- 600 a year, for a parcel drone that flies in dry weather.
- The piece closes a clamp over an arm tube of 35 mm, and also carries the frame's upper plate. Heights are from the tube's axis.
- Below: a clamp half whose top face is 0.4 mm under the axis, with M4 threads 22 mm either side of it.
- Above: a 2 mm plate, underside at 25 mm, with 4.5 mm holes 9 mm either side of the axis for M4 x 8 screws.
- The M4 x 30 clamp bolts have heads 7 mm across and 4 mm high. They are tightened before the plate goes on, and must then lie under it.
- In a hard pull-up the tube pushes up with 940 N at the worse of an arm's two clamps.

Two heights are needed: a seat for the upper plate at 25 mm, and lower seats for the clamp bolts. The cap is therefore a crown 28 mm wide with an ear on each side that stops at 17 mm. The bolt heads end at 21 mm, 4 mm under the plate.

The corners between crown and ears are rounded to 4 mm, which spares a sharp notch and still leaves the heads 0.5 mm of flat.

The crown has two M4 threads for the plate's screws. On their centre lines the metal over the tube is 10 mm deep, and the screws enter 6 mm, so they can't touch the tube.

If the bolts took all 940 N, each would carry 470 N, little for an M4. The lower face is 0.4 mm above the axis, so the halves grip before they meet. At 10 mm thick, it is milled from 6061 plate, then drilled and tapped in a jig.

The part in CadQuery (millimetres):

```python
"""Root cap."""

import cadquery as cq

CLEAR = {3: 3.4, 4: 4.5}
FRAME_GAP = 50
CLAMP_W = 54
CLAMP_T = 10
CLAMP_BOLT = 22
CLAMP_SLIT = 0.8
CAP_EAR, CAP_CROWN, CAP_R, CAP_SCREW = 17, 28, 4, 9  # the caps' bolts lie under the upper plate, which is screwed to their crowns
TUBE_D = 35

bore = TUBE_D
wide = CLAMP_W
high = FRAME_GAP / 2
thick = CLAMP_T
holes = [(CLEAR[4], CLAMP_BOLT), (4, CAP_SCREW)]
ear = CAP_EAR

base = cq.Workplane("XY", origin=(0, CLAMP_SLIT / 2, 0))
crown = base.box(CAP_CROWN, high - CLAMP_SLIT / 2, thick, centered=(True, False, True))

cap = (
    base.box(wide, ear - CLAMP_SLIT / 2, thick, centered=(True, False, True))
    .union(crown)
    .edges("|Z and (<X or >X or >Y)")
    .fillet(1)
    .edges("|Z")
    .edges(cq.selectors.BoxSelector(
        (-CAP_CROWN / 2 - 0.5, ear - 0.5, -thick),
        (CAP_CROWN / 2 + 0.5, ear + 0.5, thick),
    ))
    .fillet(CAP_R)
    .cut(cq.Workplane("XY").circle(bore / 2).extrude(thick, both=True))
)

for d, x in holes:
    cap = cap.cut(
        cq.Workplane("XZ").pushPoints([(-x, 0), (x, 0)]).circle(d / 2).extrude(-high)
    )

result = cap
```
